- What it does: bears on the front of a rack upright when a server rail is mounted at mid-length on two posts.
- Datum: the upright's front face, which this piece touches.
- Rail: a flat-faced steel channel, 38 mm high. It has 4.2 mm holes on its centreline, 9.5 and 21.5 mm ahead of the datum.
- Upright: three M6 rack screws at 15.875 mm pitch, on a line 9.1 mm outboard of the channel's face.
- Limits: 44.45 mm total height. Nothing may reach behind the datum, where a sliding sleeve closes up.
- Worst load: 310 N upright at the datum, with the server drawn out.
- Dry room; 400,000 a year.

An angle is enough: a foot on the channel and a flange on the upright. It is 1.52 mm DC01, 27.5 mm long overall, with a 36 mm wide foot.

The two channel holes are 12 mm apart and take 4 x 0.5 mm tubular rivets. The 310 N acts 21.5 mm from the far rivet, so the near one carries 310 x 21.5 / 12 = 555 N. Over 5.5 mm² of tube this is about 100 MPa in shear.

The flange widens above its bend to 43.4 mm, within the unit's height. Three 7 mm holes give the M6 screws some adjustment. The flange's outer face is the rearmost surface, so the sleeve can close right up to it.

One bend and one thickness suit a progressive die. The piece hangs on a carrier by the foot's front edge, then is tumbled and zinc plated.

CAD program (OpenSCAD, mm):

```openscad
/*
Fixed bracket.

x runs rearward from the foot's front edge, so the upright's front face is at x = 27.5.
In the rack y is upright and z points outboard; the channel's face is at z = 5.73.
*/

$fn = 96;

RACK_PITCH = 15.875;
RACK_SPAN = 465.1;
RACK_HOLES = [-RACK_PITCH, 0, RACK_PITCH];
T = 1.21;          // the channel's sheet
BRACKET_T = 1.52;  // this bracket's sheet
R = 1;             // inside radius of the bends
FIT = 0.1;
BEND = T + R;
BRACKET_BEND = BRACKET_T + R;
CHANNEL_Z = T + FIT;
CHANNEL_TOP = CHANNEL_Z + 2 * BEND;
BRACKET_TOP = CHANNEL_TOP + BRACKET_T;
SERVER_W = 434;    // the server's width
SERVER_Z = -0.75;  // the level of its side wall
AXIS_Z = SERVER_Z + (RACK_SPAN - SERVER_W) / 2;  // the rack's hole column
FLANGE_W = 43.4;
FLANGE_H = 6;      // counts from the hole column
FLANGE_R = 2;
FLANGE_HOLE = 7;   // for rack screws of M6, 12-24, M5 or 10-32
ROOT_W = 36;       // a flange is narrower at its bend
WING_Z = 9.8;
FIXED_L = 27.5;
FIXED_RIVETS = [6, 18];
TUBE_HOLE = 4.2;

top = AXIS_Z + FLANGE_H;
inner_x = FIXED_L - BRACKET_T;
eps = 0.01;

function arc(c, r, from, to, n = 24) =
    [for (i = [0:n]) let (a = from + (to - from) * i / n) c + r * [cos(a), sin(a)]];

// web and flange, bent from one strip
module strip() {
    bend_axis = [inner_x - R, BRACKET_TOP + R];
    rotate([90, 0, 0])
        linear_extrude(FLANGE_W + 2 * eps, center = true)
            polygon(concat(
                [[0, CHANNEL_TOP]],
                arc(bend_axis, BRACKET_BEND, -90, 0),
                [[FIXED_L, top + eps], [inner_x, top + eps]],
                arc(bend_axis, R, 0, -90),
                [[0, BRACKET_TOP]]
            ));
}

// the wider part of the flange
module wings() {
    hull()
        for (side = [-1, 1]) {
            translate([side * (FLANGE_W / 2 - FLANGE_R), top - FLANGE_R]) circle(FLANGE_R);
            translate([side * (FLANGE_W / 2 - 1), WING_Z + 1]) circle(1);
        }
}

// the bracket's outline, seen along x
module outline() {
    offset(r = -0.8) offset(delta = 0.8) {
        wings();
        translate([-ROOT_W / 2, CHANNEL_TOP - eps])
            square([ROOT_W, AXIS_Z - CHANNEL_TOP + eps]);
    }
}

// waste outside a rounded corner at the web's front edge
module web_corner() {
    translate([0, ROOT_W / 2 - FLANGE_R, CHANNEL_TOP - eps])
        linear_extrude(BRACKET_T + 2 * eps)
            difference() {
                translate([-eps, 0]) square([FLANGE_R + eps, FLANGE_R + eps]);
                translate([FLANGE_R, 0]) circle(FLANGE_R);
            }
}

difference() {
    intersection() {
        strip();
        translate([-eps, 0, 0])
            rotate([90, 0, 90])
                linear_extrude(FIXED_L + 2 * eps) outline();
    }

    web_corner();
    mirror([0, 1, 0]) web_corner();

    // rivet holes in the web, screw holes in the flange
    for (x = FIXED_RIVETS)
        translate([x, 0, CHANNEL_TOP - eps])
            cylinder(d = TUBE_HOLE, h = BRACKET_T + 2 * eps);
    for (y = RACK_HOLES)
        translate([inner_x - eps, y, AXIS_Z])
            rotate([0, 90, 0])
                cylinder(d = FLANGE_HOLE, h = BRACKET_T + 2 * eps);
}
```
